Two uprights carry the upper body of an exhibition android, and this is one of them. It stands on a steel foot plate at z = 0 and bears the top plate at z = 788; each plate is held by two M8 screws at y = ±15, which reach in 20 mm below and 17 mm above. An electrics tray bolts to the face at y = -30 with M6 at z = 140 and 670, and a rear panel to the face at y = 30 with M6 at z = 75 and 270, all on the centreline. On the outside, a cleat 16.6 mm wide must fit between the post and the frame's side rail, which stands 32 mm from the post's centre. A 50 N push at shoulder height and a loaded bow together put about 97 N m on the pair's feet. It works indoors; 20 are needed a year.

Half of 97 N m comes to each foot, front to back. That favours a section deep in y, and screws as far apart as the neighbours allow: 49 N m / 0.030 m puts 1.6 kN on one M8, which is modest.

Slotted aluminium profile, 30 x 60 mm, suits this directly. Its two cores lie 30 mm apart, exactly on the screw positions, so both ends need only tapping, 22 mm deep. Its slots lie on the centreline of the narrow faces, where tray and panel want their M6 screws. Slot nuts go there, so the post needs no cross holes and the heights can be adjusted at assembly.

The bar is sawn to 788 mm. A welded steel tube would need end plates and drilled faces; at 20 a year, a saw cut and four tapped holes are less work. Both posts are the same piece, and either end can stand downward.

CAD program (build123d, mm):

```python
"""Post."""

import math
from build123d import *

PROFILE, SLOT, SLOT_LIP, SLOT_W, SLOT_DEEP, CORE = (30, 60), 8.2, 2, 16.5, 9, 6.8  # slot 8 series
FRAME_Z = 85
FOOT_T = 25
POST_Z = (FRAME_Z + FOOT_T, 898)
X, Y, Z = Vector(1, 0, 0), Vector(0, 1, 0), Vector(0, 0, 1)
BOTH = (1, -1)
DRILL_POINT = 0.3  # height of a 118 degree point for each millimetre of diameter


def facing(at, z, x=None):
    """The place at a point whose z looks that way."""
    return Location(Plane(Vector(at), x_dir=x, z_dir=Vector(z)))


def turned(profile, at=(0, 0, 0), along=Z, mode=Mode.ADD):
    """Revolves a closed profile of (radius, height) about an axis."""
    place = facing(at, along)
    half = Face(Wire.make_polygon([(r, 0, h) for r, h in profile]))
    add(Solid.revolve(half, 360, Axis.Z).moved(place), mode=mode)


def bore(at, into, d, depth, lead=0, point=False):
    """A plain hole, with a lead-in chamfer or a drill's point if asked for."""
    mouth = [(d / 2 + lead, 0), (d / 2, lead)] if lead else [(d / 2, 0)]
    turned([(0, 0), *mouth, (d / 2, depth), (0, depth + point * DRILL_POINT * d)], at, into, Mode.SUBTRACT)


def outline(corners):
    """A face from corners (x, y) or (x, y, radius of the fillet there)."""
    face = Face(Wire.make_polygon([(*c[:2], 0) for c in corners]))
    for x, y, radius in (c for c in corners if len(c) > 2 and c[2]):
        face = face.fillet_2d(radius, [min(face.vertices(), key=lambda v: math.hypot(v.X - x, v.Y - y))])
    return face


def slab(face, plane, start, end, mode=Mode.ADD):
    """Extrudes a flat face between two heights. On "xz" the heights are y, on "yz" they are x."""
    base, way = {"xy": (Plane.XY, Z), "xz": (Plane.XZ, Y), "yz": (Plane.YZ, X)}[plane]
    extrude(Pos(way * start) * (base * face), amount=end - start, dir=way, mode=mode)


def profile_section():
    """The slotted section: six slots, two cores and a hollow between them."""
    w, h = PROFILE
    slot = outline([(-SLOT / 2, 1), (-SLOT / 2, -SLOT_LIP), (-SLOT_W / 2, -SLOT_LIP), (-SLOT_W / 2, -4.5), (-4, -SLOT_DEEP), (4, -SLOT_DEEP), (SLOT_W / 2, -4.5), (SLOT_W / 2, -SLOT_LIP), (SLOT / 2, -SLOT_LIP), (SLOT / 2, 1)])
    hollow = outline([(-12.5, -4.2), (-8.5, -4.2), (-4, -8.7), (4, -8.7), (8.5, -4.2), (12.5, -4.2), (12.5, 4.2), (8.5, 4.2), (4, 8.7), (-4, 8.7), (-8.5, 4.2), (-12.5, 4.2)])
    with BuildSketch(mode=Mode.PRIVATE) as section:
        RectangleRounded(w, h, 2)
        add(hollow, mode=Mode.SUBTRACT)
        for s in BOTH:
            with Locations((0, s * h / 4)):
                Circle(CORE / 2, mode=Mode.SUBTRACT)
            for angle in (90, -90, 90 - 90 * s):
                add(Pos(0, s * h / 4) * Rot(0, 0, angle) * Pos(0, w / 2) * slot, mode=Mode.SUBTRACT)
    return section.sketch.face()


length = POST_Z[1] - POST_Z[0]

with BuildPart() as bar:
    slab(profile_section(), "xy", 0, length)
    for s in BOTH:
        bore((0, s * PROFILE[1] / 4, 0), Z, 8, 22)
        bore((0, s * PROFILE[1] / 4, length), -Z, 8, 22)

result = bar.part
```
